- At each end of its travel, a machine carriage pushes a dog on this rod. The rod shifts lengthwise and a cam on it works a limit switch.
- Datum: outer face of the left guide, distances to the right. Three guides, bored 14.1 mm, stand at 0–20, 98–118 and 252–272 mm. Nothing carries the rod beyond 272.
- Set on the rod by M6 screws: a spring collar at 59, the cam at 185, a small collar at 482, and two dogs, 36 mm in diameter, 22 mm wide and 0.15 kg each, centred at 398 and 839 for the longest travel. The setter moves the dogs for each job.
- The carriage's fork passes over the rod with an arch of 14 mm radius and must touch only the dogs.
- Stroke: 8 mm each way against centring springs of 5 N/mm together.
- Chips and coolant.
- 40 machines a year, one rod in each.

Dogs that can be set anywhere call for a rod of one diameter from end to end. I take 14 mm bright C45 bar, which runs in the 14.1 mm guides as drawn. It is only cut to 882 mm and chamfered 1 mm, so that guides, collars and dogs slide on easily.

The left end stands 10 mm outside its guide. After the full 8 mm stroke 2 mm still stand out, so the guide is always filled. The right end passes the last dog by 22 mm.

The force is small: 5 N/mm × 8 mm = 40 N. Sag matters more, because 600 mm hang free beyond the last guide. At 0.0119 N/mm the rod's own weight lowers the tip by wL⁴/8EI = 0.5 mm, and the far dog adds about 0.25 mm. The guides don't clamp the rod: their 0.1 mm of play and its bend between them tilt it by about 0.001, which lowers the tip by another 0.6 mm, to about 1.4 mm in all. The dogs overlap the fork's arch by 4 mm, of which 2.6 mm remain, so it still catches them, and no fourth guide is needed.

CAD program (OpenSCAD, mm):

```openscad
// Trip rod, along z, which runs to the right. The datum, the left guide's outer face, lies at z = -480.
// TRIP_GUIDES holds the middles of the guides; the last is the left one.

$fn = 96;

TRIP_D = 14;
TRIP_GUIDES = [-372, -218, -470];
GUIDE_WIDTH = 20;

// A shaft from z = start to z = end; lead chamfers both ends.
module shaft(d, start, end, lead) {
    r = d / 2;
    rotate_extrude()
        polygon([
            [0, start],
            [r - lead, start],
            [r, start + lead],
            [r, end - lead],
            [r - lead, end],
            [0, end]
        ]);
}

shaft(TRIP_D, TRIP_GUIDES[2] - GUIDE_WIDTH, 392, lead = 1);
```
